Two folding blades of a drone's propeller turn on upright steel sleeves, 9.97 mm across and 34 mm either side of the shaft, which stand in a hub underneath; this piece ties the sleeves together above the blades, so that they aren't bent outward. Each blade pulls outward with up to 2 kN at 3,900 rpm, a plastic washer of 18 mm rubs on the underside round each sleeve, and a disc spring of 20 mm presses on the top. It works in pesticide spray, must be in balance about the shaft, and is needed 12,000 times a year.

This is a flat tie in pure tension, so it wants to be sheet. I take 2.5 mm 6061-T6, 20 mm wide with round ends, just wide enough to seat the disc springs.

The weakest section is beside a sleeve: (20 - 10) x 2.5 = 25 mm². Even if the tie took the whole 2 kN and the hub nothing, that's 80 MPa, about a third of the alloy's yield.

Two slots of 20 x 7 mm take out 1.7 g. They leave 32.5 mm², more than at the holes, so they cost no strength. Everything is symmetrical about the shaft, for balance.

With 12,000 a year, a die pierces and blanks it in one stroke. A punched hole has a torn, tapered wall, so the two sleeve holes are reamed to 10 mm in a jig, which also fixes their distance. Tumbling takes off the burrs, and anodising protects against the spray.

The part in FreeCAD (millimetres):

```python
"""Hub strap."""

import FreeCAD as App
import Part
from FreeCAD import Vector

BLADE_R = 34
STRAP_T = 2.5
PIVOT_D = 10
STRAP_W, STRAP_SLOT, STRAP_SLOT_X = 20, (20, 7), 13


def slot(x, center_to_center, width):
    """Slot along X, centred on (x, 0), as a solid of the strap's thickness."""
    h, r = center_to_center / 2, width / 2
    outline = [
        Part.LineSegment(Vector(x - h, -r, 0), Vector(x + h, -r, 0)),
        Part.Arc(Vector(x + h, -r, 0), Vector(x + h + r, 0, 0), Vector(x + h, r, 0)),
        Part.LineSegment(Vector(x + h, r, 0), Vector(x - h, r, 0)),
        Part.Arc(Vector(x - h, r, 0), Vector(x - h - r, 0, 0), Vector(x - h, -r, 0)),
    ]
    wire = Part.Wire([e.toShape() for e in outline])
    return Part.Face(wire).extrude(Vector(0, 0, STRAP_T))


strap = slot(0, 2 * BLADE_R, STRAP_W)
for side in (1, -1):
    strap = strap.cut(Part.makeCylinder(PIVOT_D / 2, STRAP_T, Vector(side * BLADE_R, 0, 0)))
    strap = strap.cut(slot(side * STRAP_SLOT_X, STRAP_SLOT[0] - STRAP_SLOT[1], STRAP_SLOT[1]))

result = strap
Part.show(result)
```
